The fixed core of a drone's outrunner motor has to hold two 684 bearings (4 x 9 x 4 mm) in line, carry the stator and bolt to a 2 mm plate. Heights run from the mounting face: the stator, 12.04 mm in bore and 10 mm thick, sits at 7.5 mm with coils reaching down to 5.3 mm, the upper bearing's top is at 19.5 mm, and the turning rotor, 41.8 mm outside, comes down to 5.5 mm. M3 x 6 screws enter from below at 19 mm centres on the 45° line and 25 mm on the 135° line, four 8 mm openings in the plate lie 12.5 mm out on the axes for air and leads, the shaft pulls up with 17.2 N, and 4,000 are needed a year.

Bearing seats, stator seat and mounting face must run true to one axis, so the piece is turned, and the holes are milled afterwards. Aluminium 6061 machines well and leads the coils' heat to the plate.

The flange is 36 mm across and 4 mm thick. That gives the M3 screws 4 mm of thread, and keeps 1.5 mm below the rotor. A 14 mm collar stops the stator at 7.5 mm. Above it a 12 mm tube leaves 0.04 mm on diameter for glue.

Each bearing goes in from its own end, 0.01 mm tight, against a shoulder. The 7.6 mm bore between them touches only the outer rings. The shaft's upward pull presses the lower bearing onto its shoulder, so the press fit does not carry it. The bearings' middles are 15.5 mm apart, as far as the height allows.

Four 8 mm holes match the plate's openings.

The model, in CadQuery:

```python
"""Motor base. Flange and bearing tube; the bearings stop on shoulders, the stator on the collar."""

import math
import cadquery as cq

BASE_D, BASE_T, BASE_COLLAR_D, BASE_SEAT_D, BASE_H, BASE_BORE = 36, 4, 14, 12, 19.5, 7.6
BASE_VENT_D, BASE_VENT_R = 8, 12.5  # the leads leave by the vent on +y
NEAR_PAIR, FAR_PAIR, PAIR_ANGLE = 19, 25, 45  # standard 19 and 25 mm M3 pattern
MOTOR_SCREWS = [(pair / 2 * math.cos(math.radians(PAIR_ANGLE + 90 * k)), pair / 2 * math.sin(math.radians(PAIR_ANGLE + 90 * k)))
                for k, pair in enumerate(2 * [NEAR_PAIR, FAR_PAIR])]
BEARING_D = 9
BEARING_W = 4
STATOR_Z = 7.5
BEARING_PRESS = 0.01
EDGE_BREAK = 0.3


def half_section(*points):
    """The outline of a round piece's half section (radius, z), ready to revolve about z."""
    return cq.Workplane("XZ").polyline(points).close()


seat, bore, c = (BEARING_D - BEARING_PRESS) / 2, BASE_BORE / 2, EDGE_BREAK
base = (
    half_section((seat + c, 0), (BASE_D / 2 - c, 0), (BASE_D / 2, c), (BASE_D / 2, BASE_T), (BASE_COLLAR_D / 2, BASE_T),
                 (BASE_COLLAR_D / 2, STATOR_Z), (BASE_SEAT_D / 2, STATOR_Z), (BASE_SEAT_D / 2, BASE_H - c),
                 (BASE_SEAT_D / 2 - c, BASE_H), (seat + c, BASE_H), (seat, BASE_H - c), (seat, BASE_H - BEARING_W),
                 (bore, BASE_H - BEARING_W), (bore, BEARING_W), (seat, BEARING_W), (seat, c))
    .revolve(360, (0, 0, 0), (0, 1, 0))
    .copyWorkplane(cq.Workplane("XY"))
    .polarArray(BASE_VENT_R, 0, 360, 4)
    .circle(BASE_VENT_D / 2)
    .cutThruAll()
    .pushPoints(MOTOR_SCREWS)
    .circle(3 / 2)  # M3
    .cutThruAll()
)

result = base
```
